Beside the ankle of a worn leg frame, this link joins three things; the ankle's pitch axis is the datum.
There, a steel pin with a 15.04 mm seat and a head 18 mm across and 1.5 mm thick is pressed in from the inner face, and the shank turns on it outside. Behind, a corner piece lies on the outer face, held by M5 screws 79 mm back and 9 mm up, and 58 mm back and 9 mm down; 5 mm dowels sit at the same distances with the heights exchanged. Below hangs a sprung floor support, its top 16 mm under the axis, on two vertical M4 screws 12.5 mm fore and aft, 6.5 mm in from the outer face. A stop on the shank meets the link's upper edge, 16 mm above the axis, at ±20°. The whole frame, 150 N, may rest on it. The same piece must fit both legs; four a year. The heights given are the right leg's: on the left the corner piece is turned over, so its holes 9 mm up lie 9 mm down, and the reverse.

The loads are light: 150 N at the axis makes about 7 N m at the slot, under 10 MPa. Fits and holes set the sizes.

The link is a flat bar milled from 7075-T6, 12 mm thick. That gives the pin a 10.5 mm press seat plus a 1.5 mm recess for its head. It is 32 mm high, placing the upper edge at the 16 mm the stop needs, and runs from 86 mm behind the axis to 28 mm in front.

The M5 threads and 4.98 mm dowel seats go right through. The M4 holes run the full height, with counterbores 4.5 mm deep at both ends, so the link can be turned over for the other leg.

A 26 × 14 mm slot between the pivot and the rear holes removes metal that carries little. Corners are rounded 3 mm, and the link is anodised.

The part in CadQuery (millimetres):

```python
"""Ankle side link."""

import cadquery as cq

ROLL_Y = -86
CLEAR = {3: 3.4, 4: 4.5, 5: 5.5, 6: 6.6}  # ISO 273 medium
CAP_HEAD = {3: 5.5, 4: 7, 5: 8.5, 6: 10}  # ISO 4762
LEAD_IN = 0.4
DOWEL_SEAT_D = 4.98
LINK_T = 12
HOUSING_T = 17
HOUSING_WEB_T = 13
BUSH = dict(bore=15, outside=17, length=9, flange=23, wall=1)  # ISO 3547 flanged, PTFE-lined, two in an H7 seat; they run dry and bear rocking
SHIM_T = 0.5
PIVOT_GAP = SHIM_T + BUSH["wall"]
PIN_HEAD_D = 18
PIN_HEAD_H = 1.5
ANKLE_LINK_H, SIDE_LINK_Y, SIDE_LINK_SLOT = 32, (ROLL_Y, 28), (-35, 26, 14)
REAR_LINK_Y = ROLL_Y - PIVOT_GAP - (HOUSING_T + HOUSING_WEB_T) / 2
CORNER_SCREWS = [(23.5, 9), (44.5, -9)]  # along the leg from the inside corner, and up
CORNER_DOWELS = [(along, -z) for along, z in CORNER_SCREWS]
SUPPORT_SCREW_Y = 12.5
SUPPORT_IN, SUPPORT_COUNTERBORE = 6.5, 4.5  # from the side link's outer face and from its upper edge


def corner_holes(pattern):
    """On the face of the side link, from the inside corner."""
    return [(REAR_LINK_Y + along, z) for along, z in pattern]


link = (
    cq.Workplane("YZ", origin=(0, sum(SIDE_LINK_Y) / 2, 0))
    .rect(SIDE_LINK_Y[1] - SIDE_LINK_Y[0], ANKLE_LINK_H)
    .extrude(-LINK_T)
    .edges("|X")
    .fillet(3)
    .faces(">X")
    .workplane(origin=(0, 0, 0))
    .center(SIDE_LINK_SLOT[0], 0)
    .slot2D(*SIDE_LINK_SLOT[1:])
    .cutThruAll()
)

# The press seat of a pivot pin, from the face on which the housing turns, and a recess for its head behind
link = link.faces("<X").workplane(origin=(0, 0, 0)).cboreHole(BUSH["bore"], PIN_HEAD_D + 1, PIN_HEAD_H)

link = (
    link.faces(">X")
    .workplane(origin=(0, 0, 0))
    .pushPoints(corner_holes(CORNER_SCREWS))
    .hole(5)
    .faces(">X")
    .workplane(origin=(0, 0, 0))
    .pushPoints(corner_holes(CORNER_DOWELS))
    .hole(DOWEL_SEAT_D)
)

# A lead-in at each open end of the reamed and bored seats
link = (
    link.edges("%CIRCLE")
    .filter(lambda e: any(abs(2 * e.radius() - d) < 1e-4 for d in (BUSH["bore"], DOWEL_SEAT_D)))
    .chamfer(LEAD_IN)
)

screws = [(-SUPPORT_IN, way * SUPPORT_SCREW_Y) for way in (-1, 1)]
link = (
    link.faces(">Z")
    .workplane(origin=(0, 0, 0))
    .pushPoints(screws)
    .cboreHole(CLEAR[4], CAP_HEAD[4] + 0.5, SUPPORT_COUNTERBORE)
    .faces("<Z")
    .workplane(origin=(0, 0, 0))
    .pushPoints(screws)
    .circle((CAP_HEAD[4] + 0.5) / 2)
    .cutBlind(-SUPPORT_COUNTERBORE)  # it is turned over for the left leg
)

result = link
```
